- Closes the electronics box of an outdoor mower against rain, dust and washing down.
- Datum: the middle of the box's mouth, which is 152 mm long and 233 mm wide.
- A sponge seal, 7.5 mm wide and 3 mm thick, is stuck round the mouth on a flat flange.
- Six M4 threads in the flange: 89.5 mm to front and rear of the datum, each at −95, 0 and +95 mm across. On each sits a loose 2 mm spacer, 8 mm across.
- Box and lid must lift out together through a hood opening 249 mm wide.
- The lid is removed for service with one hand tool, and carries nothing.
- 200 a year.

The seal is already 233 + 15 = 248 mm wide, and the hood opening gives 249. A lid with turned-down edges would need at least 4 mm more, so it has to be a flat plate.

I cut it 194 × 248 mm with 6 mm corners. Across the machine it ends flush with the seal. Lengthwise it runs 7.5 mm past the screw lines, which lie outside the seal, so no screw hole can leak into the box.

The material is 2 mm 5052 aluminium, laser-cut, which needs no paint against rust. Six 4.5 mm holes give the screws some play. Tightened onto the spacers, the lid stops with the sponge squeezed from 3 to 2 mm, however hard someone turns the screws.

The weak spot is the two edges without a middle screw, where the plate spans 179 mm between screw lines. A hose test should show whether 2 mm holds the sponge down there.

CAD program (CadQuery, mm):

```python
"""Control box lid. x runs rearward and y across from the middle of the box's mouth; z = 0 is the lid's underside, 2 mm above the flange."""

import cadquery as cq

SIDES = (-1, 1)  # front, rear
CLEAR = {3: 3.4, 4: 4.5, 5: 5.5, 6: 6.6, 8: 9, 10: 11, 12: 13}  # clearance holes, ISO 273
BOLT_IN = 0.5  # a side, between the welded, coated chassis and what is slid into it or over it
LID_Y = 124.5
BOX = (160, 2 * (LID_Y - BOLT_IN), 90)
BOX_T = 2
BOX_LIP = 17
LID_SCREW_Y = 95
BOX_LID_HOLES = [(s * (BOX[0] + BOX_LIP + 2) / 2, k * LID_SCREW_Y) for s in SIDES for k in (-1, 0, 1)]

result = (
    cq.Workplane("XY")
    .rect(BOX[0] + 2 * BOX_LIP, BOX[1])
    .extrude(BOX_T)
    .edges("|Z")
    .fillet(6)
    .faces(">Z")
    .workplane(origin=(0, 0, BOX_T))
    .pushPoints(BOX_LID_HOLES)
    .hole(CLEAR[4])
)
```
